This part joins an axle box to the cart's side girder. Take the girder's middle as the datum. Its two webs are 12 mm thick and 120 mm apart over their outer faces. They end below in a flat edge 360 mm long, centred over the axle, and your part goes under them.

The axle box bolts up from below. Its foot is 96 x 330 mm and its middle lies 14 mm toward the track from the girder's. It has four M16 bolts at 52 x 280 mm, and two 12 mm dowels on its middle line, 280 mm apart. Bolts and dowels reach 26 mm into your part. The box pushes up with 70 kN at worst.

The welded frame is too large for our mill. Boxes are levelled with shims and squared before they are dowelled. 80 a year.

Since nothing can be milled after welding, the seat is a piece of S355 flat bar with its face left as rolled, and the shims take up what the welding pulls. Apart from the holes, sawing to length is the only shaping.

The bar is 140 mm wide, which leaves 10 mm outside each web for a fillet weld. At 340 mm it covers the box's foot with 5 mm to spare at each end and fits the 360 mm edge.

The thickness of 30 mm gives the bolts and dowels their 26 mm. It is also ample in bending: 70 kN midway between webs 108 mm apart makes 1.9 kN m, about 41 MPa across the bolt holes.

The hole pattern sits 14 mm off the bar's middle, to follow the box. The M16 holes are tapped on the welded frame. The dowel holes are reamed through the box only once the axle stands square.

CAD program (build123d, mm):

```python
"""Box seat."""

from build123d import *

GIRDER_X = 620
SEAT_W, SEAT_L, SEAT_T = 140, 340, 30
BOX_X = 606
BOX_BOLTS = (52, 280)
BOX_DOWEL = (12, 60)
SIDES = (-1, 1)


def grid(dx, dy):
    return [(i * dx / 2, j * dy / 2) for i in SIDES for j in SIDES]


BOX_BOLT_HOLES, BOX_DOWEL_HOLES = grid(*BOX_BOLTS), [(0, s * BOX_BOLTS[1] / 2) for s in SIDES]
SEAT_HOLES = [(x + BOX_X - GIRDER_X, y, d) for holes, d in ((BOX_BOLT_HOLES, 16), (BOX_DOWEL_HOLES, BOX_DOWEL[0])) for x, y in holes]
length = SEAT_W
width = SEAT_L
t = SEAT_T
holes = SEAT_HOLES
radius = 0

with BuildPart() as part:
    with BuildSketch():
        RectangleRounded(length, width, radius) if radius else Rectangle(length, width)
        for x, y, d in holes:
            with Locations((x, y)):
                Circle(d / 2, mode=Mode.SUBTRACT)
    extrude(amount=t)

result = part.part
```
